Ties the left underside of a spraying drone's frame; the right side needs the mirror image. Datum: machine centre, x outward, y rearward, mm. M5 screws enter the side beam (x 210; y −139, −36, 20, 184), front beam (y −167; x 130, 162, 184), rear beam (y 245; x 85, 130, 142) and corner blocks at (277.6, −162.8), (236.6, −203.8), (201.9, −179.1), (235.5, −120), (305.2, 190.4), (264.2, 231.4), (231.6, 208.8), (235.5, 120). M6 leg bolts pass at x 210, y −115, −75, 115, 155. Pins of 4 mm at (146, −167) and (108, 245) each pass 1.9 kN. M4 screws hold an arm clip at (239, −36), (261, −36) and cable posts at (178, 205), (157, ±70). An 8 mm hose rises at (239.4, 172.7). A driver must reach screws above (231.6, −145.6) and (244.4, −158.4). Keep clear of the tank neck (x below 110, y −140 to 10) and battery rail (x below 90.5, y 111 to 229, its outer corners rounded to 9.6 mm). Pesticide spray; 800 a year.

All the neighbours lie in one plane, so a flat sheet does the job, and turned over it serves the right side as well. I laser cut it from 2 mm 6061-T6 and anodise it against the spray. At a pin the sheet sees 1,900 N / (4 x 2 mm) = 240 MPa in bearing, which is below its yield of about 270 MPa. The pin holes are drilled in a jig, since they locate the frame.

The loaded inside corners, beside the tank neck and where the edge meets the corner blocks, have a radius of 25 mm to keep the stress down. The corner behind the battery has only 10 mm, to follow the rail. An ear reaches out to x = 270 to carry the arm clip. The hose gets a 12 mm hole with room for a grommet, and the screws above get 7 mm driver holes. Two rounded windows open the middle.

The part in CadQuery (millimetres):

```python
"""Bottom plate."""

import math
import cadquery as cq

CORNER_X, CORNER_Y = 238, 160  # the arms start here
ARM_ANGLE = 45
MID_Y = 20  # middle of tank, handles and landing loops
FACE = {"front": 35, "rear": 74}  # corner to hinge face, along the arm
SIDES = (1, -1)
BEAM_W = 30
PLATE_T, PLATE_ROOT_R = 2, 25
PLATE_WELL_R = 10  # the well's rear corner follows the battery guide
SIDE_X = 210
FRONT_Y = -167
REAR_Y, REAR_HALF = 245, 150
SIDE_SCREWS_Y, FRONT_SCREWS_X, REAR_SCREWS_X = (-139, MID_Y, 184), (130, 162, 184), (85, 130, 142)
FRONT_DOWEL_X, REAR_DOWEL_X = 146, 108  # spring pins locate the plates and take the cross beams' chord force of 1.9 kN
POST_Y, BOLT_PITCH = 115, 40  # handle posts and leg saddles share their bolts
BOLTS_Y = [MID_Y + s * POST_Y + t * BOLT_PITCH / 2 for s in (-1, 1) for t in (-1, 1)]
BAY_X, WELL_X, WELL_Y = 150, 91, 110  # openings for the tank's neck and the battery
LEAD_POSTS = [(178, 205), (157, 70), (157, -70)]
CORNER_WALL = 10
CORNER_FOLD, CORNER_BACK, CORNER_TAIL = 32, -38, -44  # across the arm, and where the outer web meets the side beam
CORNER_HEEL = {"front": -12, "rear": 30}
TIE_T = 6
TIE_END = 7
TIE_REACH = 24
TIE_X = 187  # the screws' place on the front beam's face
PORT_R = 5.5
HOSE_WAY, HOSE_WAY_D = (10, -8), 12  # in the rear corner's floor
DOWEL_D = 4
CLIP_PITCH = 22
CLIP_AT = {"front": (254, 178), "rear": (250, -36)}
ANTENNA_AT, ANTENNA_PITCH = (238, -152), 18
CLEAR = {3: 3.4, 4: 4.5, 5: 5.5, 6: 6.6}


def polar(r, angle, about=(0, 0)):
    return (about[0] + r * math.cos(math.radians(angle)), about[1] + r * math.sin(math.radians(angle)))


def at_corner(end, along, across):
    """A point of the left corner in plan; across counts toward the fold."""
    sy = 1 if end == "rear" else -1
    heading = sy * ARM_ANGLE
    return polar(across, heading - sy * 90, polar(along, heading, (CORNER_X, sy * CORNER_Y)))


def corner_ports(end):
    return [(FACE[end] - CORNER_WALL / 2, CORNER_FOLD - 6), (FACE[end] - CORNER_WALL / 2, CORNER_BACK + 6),
            (CORNER_HEEL[end], CORNER_BACK - 1), (CORNER_TAIL + 14, CORNER_FOLD - PORT_R)]


def plate_screws():
    """Where the left plates are screwed to beams and corners."""
    return [*((SIDE_X, y) for y in SIDE_SCREWS_Y), *((x, FRONT_Y) for x in FRONT_SCREWS_X), *((x, REAR_Y) for x in REAR_SCREWS_X),
            *(at_corner(end, *port) for end in FACE for port in corner_ports(end))]


PLATE_DOWELS = [(FRONT_DOWEL_X, FRONT_Y), (REAR_DOWEL_X, REAR_Y)]


def clip_screws(end):
    return [(CLIP_AT[end][0] + s * CLIP_PITCH / 2, CLIP_AT[end][1]) for s in SIDES]


def antenna_screws():
    return [polar(s * ANTENNA_PITCH / 2, -ARM_ANGLE, ANTENNA_AT) for s in SIDES]


def round_corners(plate, points, r):
    """Rounds the plate's upright edges at these points."""
    def chosen(e):
        c = e.Center()
        return any(math.hypot(c.x - x, c.y - y) < 0.01 for x, y in points)

    return plate.edges("|Z").filter(chosen).fillet(r)


front, rear, pad = FRONT_Y - BEAM_W / 2, REAR_Y + BEAM_W / 2, TIE_X - TIE_END
clip_x, clip_y = CLIP_AT["rear"]
tails = [at_corner(end, CORNER_TAIL, CORNER_FOLD) for end in FACE]
ear_x = tails[0][0]
ear = [(ear_x, clip_y - 45), (clip_x + 20, clip_y - 12), (clip_x + 20, clip_y + 12), (ear_x, clip_y + 45)]

edge = [(BAY_X - 30, front), (pad - TIE_T, front), (pad, front - TIE_T), (pad + TIE_REACH, front - TIE_T),
        at_corner("front", FACE["front"], CORNER_BACK), at_corner("front", FACE["front"], CORNER_FOLD), tails[0],
        *ear, tails[1], at_corner("rear", FACE["rear"], CORNER_FOLD), at_corner("rear", FACE["rear"], CORNER_BACK),
        (REAR_HALF + 5, rear), (WELL_X - 25, rear), (WELL_X - 25, rear - BEAM_W), (WELL_X, rear - BEAM_W), (WELL_X, WELL_Y + 5),
        (BAY_X, WELL_Y - 15), (BAY_X, front + BEAM_W + 42), (BAY_X - 30, front + BEAM_W + 12)]

plate = cq.Workplane("XY").polyline(edge).close().extrude(PLATE_T / 2, both=True)
plate = round_corners(plate, [*tails, *edge[-3:-1]], PLATE_ROOT_R)
plate = round_corners(plate, [(WELL_X, rear - BEAM_W)], PLATE_WELL_R)
plate = round_corners(plate, edge, 2)

for points, d in [(plate_screws(), CLEAR[5]), ([(SIDE_X, y) for y in BOLTS_Y], CLEAR[6]),
                  ([*clip_screws("rear"), *LEAD_POSTS], CLEAR[4]), ([(SIDE_X, clip_y)], CLEAR[5]),
                  (antenna_screws(), 7), ([at_corner("rear", *HOSE_WAY)], HOSE_WAY_D), (PLATE_DOWELS, DOWEL_D)]:
    plate = plate.faces(">Z").workplane(origin=(0, 0, 0)).pushPoints(points).hole(d)

for x, y, w, h in [(148, 162, 66, 64), (177, 45, 20, 90)]:  # windows: middle and size
    plate = plate.cut(cq.Workplane("XY").box(w, h, 2 * PLATE_T).edges("|Z").fillet(8).translate((x, y, 0)))

result = plate
```
